We need the vertical back piece of a tabletop finger trainer; everything else hangs on it. Sizes are from the middle of its lower edge, x toward the fingertips, then height, in mm. All fixings are 3.2 mm blind rivets.

- Motor rail: x -13, 0 and 13, at 185.
- Lower pivot bracket: (3, 18), (18, 18), (10.5, 12).
- Spine, behind: x -17 and -7, at 53 and 81.
- Front stand, behind: (-15.2, 8), (-13.5, 17.8).
- Four elastic tapes, 20 wide: x 5, at 34, 55.5, 77 and 98.5.
- Thumb loop: (-8, 136).
- Cable tie for the motor leads: passes at x 0 and 6, at 153.

The motor twists it by up to 1.7 N m between rail and spine. The back of a hand lies against it, and it is wiped with a damp cloth. 60 a year.

Every neighbour meets this piece on one of two parallel faces, so a flat plate does the job without a bend. I cut it by laser from 2 mm 5052-H32, which needs no paint indoors, and tumble it so that no sharp edge meets the hand.

The plate is 46 x 190 mm. That leaves 5 mm from the rail rivets to the top edge and 5 mm or more beside the outermost holes. Corners have a 1.5 mm radius.

The twist acts over the 104 mm between the rail and the upper spine rivets. At 1.7 N m the stress is 1700 / 51 = 33 MPa across the cable-tie holes, and the plate turns about 3 degrees. That is elastic give, which the drive can accept.

All 19 holes are 3.3 mm, including the two for the cable tie, so one rivet diameter and one cut diameter serve the whole plate.

The model, in FreeCAD:

```python
"""Upright."""

import math
import FreeCAD as App
import Part
from FreeCAD import Vector

LEAN = 10  # the forearm slopes down to the elbow, because the rear stand sits higher on the frame
LIFT = 14  # the splint's origin over the table
STRIP_T = 2
CORNER_R = 1.5
RIVET_HOLE = 3.3
RIVET_PITCH = 10
RIVET_EDGE = 6
TIE_HOLE_PITCH = 6
UPRIGHT_X, UPRIGHT_W = -55, 46
UPRIGHT_Z, UPRIGHT_H = 43, 190
UPRIGHT_LEFT, UPRIGHT_RIGHT = UPRIGHT_X - UPRIGHT_W / 2, UPRIGHT_X + UPRIGHT_W / 2
UPRIGHT_TIE = (-52, 196)
RAIL_TOP = 236
RAIL_RIVETS = [(UPRIGHT_X + k * 13, RAIL_TOP - 8) for k in (-1, 0, 1)]
BRACKET_W = 25
BRACKET_X = UPRIGHT_RIGHT - BRACKET_W / 2
BRACKET_RIVETS = [(BRACKET_X - 7.5, 61), (BRACKET_X + 7.5, 61), (BRACKET_X, 55)]  # the rivet tool's nose clears the foot
BAND_PITCH = 21.5
BAND_LOW = 77
BAND_Z = [BAND_LOW + k * BAND_PITCH for k in range(4)]
BAND_RIVET_X = -50
THUMB_RIVET = (-63, 179)
SPINE_TOP = 130
SPINE_H = 40
SPINE_Z = SPINE_TOP - SPINE_H / 2
SPINE_RIVETS = [(UPRIGHT_LEFT + RIVET_EDGE + i * RIVET_PITCH, SPINE_Z + k * (SPINE_H / 2 - RIVET_EDGE)) for i in (0, 1) for k in (-1, 1)]
STAND_HOLES = (52, 52 + RIVET_PITCH)
FRONT_STAND_X = -78


def polar(radius, angle, centre=(0, 0)):
    return centre[0] + radius * math.cos(math.radians(angle)), centre[1] + radius * math.sin(math.radians(angle))


def turned(point, angle):
    return polar(point[1], angle + 90, polar(point[0], angle))


def seen_from(origin, points):
    return [(x - origin[0], y - origin[1]) for x, y in points]


def tie_holes(centre, angle):
    return [polar(k * TIE_HOLE_PITCH / 2, angle, centre) for k in (-1, 1)]


def stand_rivets(x):
    """A stand's two rivets, as x and z on the leaning frame."""
    return [turned((x, z - LIFT), -LEAN) for z in STAND_HOLES]


holes = [*RAIL_RIVETS, *BRACKET_RIVETS, *SPINE_RIVETS, *stand_rivets(FRONT_STAND_X), *tie_holes(UPRIGHT_TIE, 0), THUMB_RIVET, *[(BAND_RIVET_X, z) for z in BAND_Z]]
upright = Part.makeBox(UPRIGHT_W, UPRIGHT_H, STRIP_T, Vector(-UPRIGHT_W / 2, 0, 0))
upright = upright.makeFillet(CORNER_R, [e for e in upright.Edges if e.BoundBox.ZLength > STRIP_T / 2])
upright = upright.cut([Part.makeCylinder(RIVET_HOLE / 2, STRIP_T + 2, Vector(x, y, -1)) for x, y in seen_from((UPRIGHT_X, UPRIGHT_Z), holes)])

result = upright
Part.show(result)
```
